We need the floor of a drone's battery bay, which also carries the legs. Datum: aircraft centre, plate underside, nose to −y, mm.

- Eight posts above, M3 from below: x ±11.5; y −66, −20, 30, 66.
- Leg sockets below, M3 from above: x ±51.5 and ±75.5; y −11.5 and 21.5.
- Payload hangers below, M3 from above: (±20, −58), (±40, 12).
- Two 1.5 kg packs, 72 wide and centred at x ±54, slide over the top from the rear; nothing may stand proud there.
- Battery dock, M3 from below: (±77.5, −96), (0, 56).
- M12 socket, 12.2 hole: (0, −80). Rangefinder: M2.5 at (±8, 82), 8 mm lead bush at (0, 82). Cable clip, M3 thread: (0, 46).

Stay within x ±90, y −118 to 102. In a hard landing each foot pushes up with 600 N, 138.5 outboard of its socket's centre. 100 a year.

Landing decides this plate. Each leg brings 600 N × 138.5 mm = 83 N·m into it, and the plate has to bend and spring back. That calls for high yield strength, so it is 7075-T6, 4 mm thick, routed from sheet.

The screws for legs and hangers are countersunk from above, so their heads lie flush and the packs slide over them.

Between the legs a band from y −25 to 35 stays solid apart from screw holes. Fore and aft of it I take out weight: four windows under the packs, four 5 mm slots, and pockets cut 2.8 mm deep from below. The pockets leave a 1.2 mm skin, so the top stays smooth. The windows' slanted sides lead the legs' load towards the posts, and their 8 mm corner radii keep stress from gathering.

I estimate up to 450 MPa in a hard landing, against a yield of about 500. That is a thin margin, so a drop test comes before release.

CAD program (build123d, mm):

```python
"""Belly plate."""

import math
from build123d import *

CLEAR = {2: 2.4, 2.5: 2.9, 3: 3.2, 4: 4.3}
SINK_D = 6.8
BELLY_Z, BELLY_T = 297, 4
POSTS = [(x, y) for y in (-66, -20, 30, 66) for x in (11.5, -11.5)]  # the middle four stand before and behind the legs
BELLY_SLOTS = [((s * x, y), length) for s in (1, -1) for x, y, length in ((68, -52, 50), (68, 58, 44))]
BELLY_WINDOWS = [[(s * x, y) for x, y in ((18, end), (62, end), (62, start), (48, start), (18, corner))]
                 for s in (1, -1) for start, corner, end in ((-40, -66, -95), (48, 72, 91))]  # under the packs; their slanted sides lead the legs' load to the posts
BELLY_POCKETS, BELLY_SKIN = [((s * 73, s * 85), ys) for s in (1, -1) for ys in ((-88, -25), (35, 80))] + [((-48, 48), (-107, -99))], 1.2  # from below
SOCKET_Y, SOCKET_HOLE, RANGER_Y, RANGER_PITCH = -80, 12.2, 82, 16  # M12 payload socket; downward rangefinder
CLIP_AT = (0, 46)
HALF_W = 88
NOSE_BACK = -103
DOCK_SCREWS = [(77.5, -96), (-77.5, -96), (0, 56)]
SKID_X = 204
SKID_Y = 5
SPLAY = 26
SKID_CAP_D = 26
SKID_Z = SKID_CAP_D / 2
LEG_L = (BELLY_Z - SKID_Z) / math.cos(math.radians(SPLAY))
LEG_X = SKID_X - LEG_L * math.sin(math.radians(SPLAY))
FLANGE_SCREWS = [(x, s * 16.5) for x in (-14, 10) for s in (1, -1)]
DAMPERS = [(s * x, y) for x, y in ((20, -58), (40, 12)) for s in (1, -1)]
LEAD_D = 8  # ways of the sensors' leads
UP = (0, 0, 1)
DOWN = (0, 0, -1)
STANDING = (Align.CENTER, Align.CENTER, Align.MIN)
CUT = Mode.SUBTRACT


def both(half):
    """A closed outline from its +x half."""
    return [*half, *[(-x, y) for x, y in reversed(half) if x]]


def outline(points, radius=0, inset=0):
    with BuildSketch(mode=Mode.PRIVATE) as s:
        area = sum(a[0] * b[1] - a[1] * b[0] for a, b in zip(points, [*points[1:], points[0]]))
        Polygon(*(points if area > 0 else points[::-1]), align=None)
        if inset:
            offset(amount=-inset, kind=Kind.INTERSECTION)
        if radius:
            fillet(s.vertices(), radius)
    return s.sketch


def slab(sketch, start, end, mode=Mode.ADD, plane=Plane.XY):
    """Extrudes a sketch or outline between two offsets of a plane (the offset of Plane.XZ is -y)."""
    sketch = outline(sketch) if isinstance(sketch, list) else sketch
    extrude(plane.offset(start) * sketch, end - start, dir=plane.z_dir, mode=mode)


def pegs(starts, way, d, length, mode=Mode.ADD):
    with Locations(*[Plane(start, z_dir=way).location for start in starts]):
        Cylinder(d / 2, length, align=STANDING, mode=mode)


def holes(starts, way, d, depth):
    pegs(starts, way, d, depth, CUT)


def countersunk(starts, way, depth):
    """Seats for ISO 10642 M3."""
    holes(starts, way, CLEAR[3], depth)
    with Locations(*[Plane(start, z_dir=way).location for start in starts]):
        Cone(SINK_D / 2, CLEAR[3] / 2, (SINK_D - CLEAR[3]) / 2, align=STANDING, mode=CUT)


def level(points, z):
    return [(x, y, z) for x, y in points]


def slots(places, length, width, angle=0):
    with BuildSketch(mode=Mode.PRIVATE) as s:
        with Locations(*places):
            SlotOverall(length, width, rotation=angle)
    return s.sketch


def panel(xs, ys, radius):
    return outline([(xs[0], ys[0]), (xs[1], ys[0]), (xs[1], ys[1]), (xs[0], ys[1])], radius)


LEG_HOLES = [(s * (LEG_X + x), SKID_Y + y) for s in (1, -1) for x, y in FLANGE_SCREWS]
RANGER_HOLES = [(s * RANGER_PITCH / 2, RANGER_Y) for s in (1, -1)]

with BuildPart() as p:
    slab(outline(both([(30, -114), (HALF_W, NOSE_BACK - 1), (HALF_W, 84), (74, 98)]), 3), 0, BELLY_T)
    for place, length in BELLY_SLOTS:
        slab(slots([place], length, 5, 90), 0, BELLY_T, CUT)
    for window in BELLY_WINDOWS:
        slab(outline(window, 8), 0, BELLY_T, CUT)
    for xs, ys in BELLY_POCKETS:
        slab(panel(xs, ys, 3.5), 0, BELLY_T - BELLY_SKIN, CUT)
    holes([(*CLIP_AT, 0)], UP, 3, BELLY_T)
    holes(level(POSTS + DOCK_SCREWS, 0), UP, CLEAR[3], BELLY_T)
    holes(level(RANGER_HOLES, 0), UP, CLEAR[2.5], BELLY_T)
    holes([(0, SOCKET_Y, 0)], UP, SOCKET_HOLE, BELLY_T)
    holes([(0, RANGER_Y, 0)], UP, LEAD_D, BELLY_T)
    countersunk(level(LEG_HOLES + DAMPERS, BELLY_T), DOWN, BELLY_T)

result = p.part
```
